This member closes the top of a steel cabin's 6000 mm front wall. One per cabin, 150 a year.

Measure x from the left corner, y inward from the wall's face, z up from the post tops.

- Below: posts 80 mm deep. Doorways lie at x 290-950, 1100-3360 and 4100-5710.
- Above, at z 120: the ceiling, and rafters 1184 mm apart. Snow puts up to 4.9 kN on each rafter's end.
- Ends: similar members of the side walls meet it at the corners.
- Front face: door seals press on its lowest 17 mm, and lock keepers sit at z 37.
- Underside: five door stays turn on screws with 12 mm shoulders, at y 64 and x 459, 1269, 3191, 4269 and 5541. Gusts pull each with up to 3.0 kN. The screws' M10 threads are in a loose bar, 20 x 10 x 5122 mm, for which you must find room directly above them.

Outdoors, driving rain.

The rail has to bridge a 2260 mm doorway with a rafter standing near its middle. Rectangular tube, 120 high, 80 deep and 4 mm thick, has a section modulus of about 50,000 mm³. That rafter's snow bends it with 4900 x 2260 / 4 / 50,000 = 55 MPa, so S235 is ample. The tube also gives flat faces to the posts, the ceiling, the seals and the keepers.

It is sawn from stock, with both ends mitred at 45° so that the corners close when welded to the side rails. Until then the ends are open, and the threaded bar slides in.

Four millimetres is too thin for M10 threads, hence that bar. The five holes in the underside are 12.5 mm, so each screw's 12 mm shoulder passes through and bears on the wall itself: 3000 / (12 x 4) = 63 MPa. Two 10 mm holes, at x 519 and 5481, are for plug welds that hold the bar in place.

CAD program (CadQuery, mm):

```python
"""Front top rail."""

import cadquery as cq

LENGTH = 6000
WALL = 80
TOP_RAIL_H, TOP_RAIL_WALL = 120, 4
CORNER_W = 290
MULLION_W = 150
SINGLE_W = 660
WIDE_W = 2260
HV_DOOR_W = 1610
WIDE_X = CORNER_W + SINGLE_W + MULLION_W
HV_DOOR_X = LENGTH - CORNER_W - HV_DOOR_W
HINGE_OUT = 31
STAY_X = 200
STAY_Y = 64
STAY_SCREW_D = 12
PLUG_IN = 60


def hollow_section(length, width, height, wall):
    """Rectangular tube, with outside corners of 1.5 walls."""
    outside = cq.Workplane("XY").box(length, width, height, centered=False).edges("|X").fillet(1.5 * wall)
    inside = (
        cq.Workplane("XY", origin=(0, wall, wall))
        .box(length, width - 2 * wall, height - 2 * wall, centered=False)
        .edges("|X")
        .fillet(0.5 * wall)
    )
    return outside.cut(inside)


def stay_pivots(start, width):
    """Where the stays of a doorway's left and right leaf turn."""
    return [start - HINGE_OUT + STAY_X, start + width + HINGE_OUT - STAY_X]


FRONT_STAYS = stay_pivots(CORNER_W, SINGLE_W)[:1] + stay_pivots(WIDE_X, WIDE_W) + stay_pivots(HV_DOOR_X, HV_DOOR_W)
length = LENGTH
height = TOP_RAIL_H
wall = TOP_RAIL_WALL
stays = FRONT_STAYS

mitres = (
    cq.Workplane("XY", origin=(0, 0, -1))
    .polyline([(-1, -1), (length + 1, -1), (length - WALL - 1, WALL + 1), (WALL + 1, WALL + 1)])
    .close()
    .extrude(height + 2)
)
stay_holes = (
    cq.Workplane("XY")
    .pushPoints([(x, STAY_Y) for x in stays])
    .circle((STAY_SCREW_D + 0.5) / 2)
    .extrude(wall)
)
# plug welds of the stay strip
plug_holes = (
    cq.Workplane("XY")
    .pushPoints([(x, STAY_Y) for x in (stays[0] + PLUG_IN, stays[-1] - PLUG_IN)])
    .circle(10 / 2)
    .extrude(wall)
)

result = hollow_section(length, WALL, height, wall).intersect(mitres).cut(stay_holes).cut(plug_holes)
```
